Hair and grit creep up the shafts of a robot vacuum cleaner's side brushes and into their plain bearings. Put something in the way.

The bearing's boss is 11.6 across and ends in a flat face, our datum. The shaft, 7.9 across there, comes out of it and turns at 140 rpm. The brush hub, 25 across, sits on the shaft with its upper face 1.0 below the datum; end play makes that 0.8 to 1.1. The hub is hollow from above: near the shaft that face is only a core 9.6 across, with two notches 2.3 wide and 1.0 deep in its edge, and round it stand six ribs, 0.1 lower. Around the boss the chassis has a 12.6 hole, with its edge 1.0 above the datum.

The drive has only 0.025 N m to spend, nearly all of it for sweeping, so drag must stay slight. The owner pulls the brush off now and then, and the part should be easy to replace. Two go into each robot: 200,000 a year.

A rubber lip would seal better, but its drag would eat into 0.025 N m. Dust and hair need only a soft barrier, so this is a washer of wool felt, which rubs lightly and gives way when the gap closes.

It is 1.2 mm thick, 0.2 more than the normal gap. At 0.8 it is squeezed by 0.4, a third of its thickness. At 1.1 it is still squeezed by 0.1. Felt only as thick as the normal gap would have 0.1 of play there: a hair is about 0.07 thick and could slip in flat, straight to the shaft. The washer rubs on the hub's core, some 16 mm² between the notches. Even if it pressed with 0.05 N/mm², that would be 0.8 N; with a friction of 0.3 at a radius of 4.5 it would cost 0.0011 N m, about 4% of what the drive has. As the ribs are only 0.1 lower, the felt rubs on them too, on some 28 mm². It presses less there, for the boss doesn't reach that far out and the rim can bend up. Even at half the pressure, 0.7 N at a radius of 6.6 would add 0.0014 N m, which makes 0.0025 N m or 10% in all. It is squeezed harder only while something pushes the brush up. The core's two notches still leave a way round underneath, but a crooked one.

The 8.2 hole goes over the 7.9 shaft with 0.15 all round, so the washer slips on by hand once the brush is off. The outside is 14.4 across. It covers the whole face of the boss and reaches 0.9 beyond the edge of the chassis hole, so it also screens the slit round the boss from below. At the side, the 0.9 or so between felt and chassis stays open.

A flat ring in felt is simply cut from sheet on a steel-rule die.

The model, in CadQuery, with the felt unsqueezed:

```python
"""Felt washer, unsqueezed. Its underside, on the brush hub, is at z = 0; the boss's face, the datum, is at z = 1 and squeezes it by 0.2."""

import cadquery as cq

JOURNAL_D = 8

result = cq.Workplane("XY").circle(14.4 / 2).circle((JOURNAL_D + 0.2) / 2).extrude(1.2)
```
